A sprayer drone's pump hangs on a flat bracket under a round rail of the landing gear. Two of these parts hold the bracket to the rail.

Datum: the rail's axis.

- The rail is 12 mm across and level. It is already built in at both ends and mustn't be drilled.
- The bracket's top face touches the rail from below, 6 mm under the axis. It has M3 threads 13 mm to each side, open from above.
- Pump, bracket and fittings weigh 0.6 kg. In a 3 g landing one of the two may take it all: 18 N.
- The bracket mustn't slide or swing on the rail.
- Slight vibration, water and crop chemicals.
- 400 a year.

The rail is closed at both ends, so the hanger has to drop over it from above. It is a saddle, open below, with a 12 mm bore and a 3 mm wall.

The load is small and so is the number, so I print it in PA12 powder. No mould is needed, and nylon doesn't corrode.

Two ears, 5 mm thick, spread to 34 mm overall and have 3.4 mm holes at 13 mm to each side. Their undersides stop 0.5 mm above the bracket. When the screws are tightened, the saddle and the bracket therefore squeeze the rail between them, which stops sliding and swinging. The same gap limits how far the ears can be bent.

The part is 8 mm wide. If one hanger takes all 18 N, each screw pulls with 9 N, 13 mm to the side of the saddle's crown. The 3 mm wall there bends with at most 9 × 13 = 117 N mm on 8 × 3² / 6 = 12 mm³, about 10 MPa. Tightening loads it more than the pump does.

The part in build123d (millimetres):

```python
"""Pump hanger."""

from build123d import *

M3_CLEAR = 3.4
EDGE = 0.5  # gap between the ears and the bracket
RAIL_D = 12
HANGER_W = 8
HANGER_SCREWS = 26
HANGER_T = 3
HANGER_EAR = 5
CUT = Mode.SUBTRACT

foot = EDGE - RAIL_D / 2
with BuildPart() as hanger:  # its feet stop short of the bracket, so that the screws squeeze the rail
    with BuildSketch(Plane.YZ):
        Circle(RAIL_D / 2 + HANGER_T)
        Rectangle(RAIL_D + 2 * HANGER_T, RAIL_D, align=(Align.CENTER, Align.MAX))
        with Locations((0, foot)):
            Rectangle(HANGER_SCREWS + HANGER_W, HANGER_EAR, align=(Align.CENTER, Align.MIN))
            Rectangle(50, 20, align=(Align.CENTER, Align.MAX), mode=CUT)
        Circle(RAIL_D / 2, mode=CUT)
        Rectangle(RAIL_D, RAIL_D, align=(Align.CENTER, Align.MAX), mode=CUT)
    extrude(amount=HANGER_W / 2, both=True)
    with GridLocations(0, HANGER_SCREWS, 1, 2):
        Cylinder(M3_CLEAR / 2, 2 * RAIL_D, mode=CUT)

result = hanger.part
```
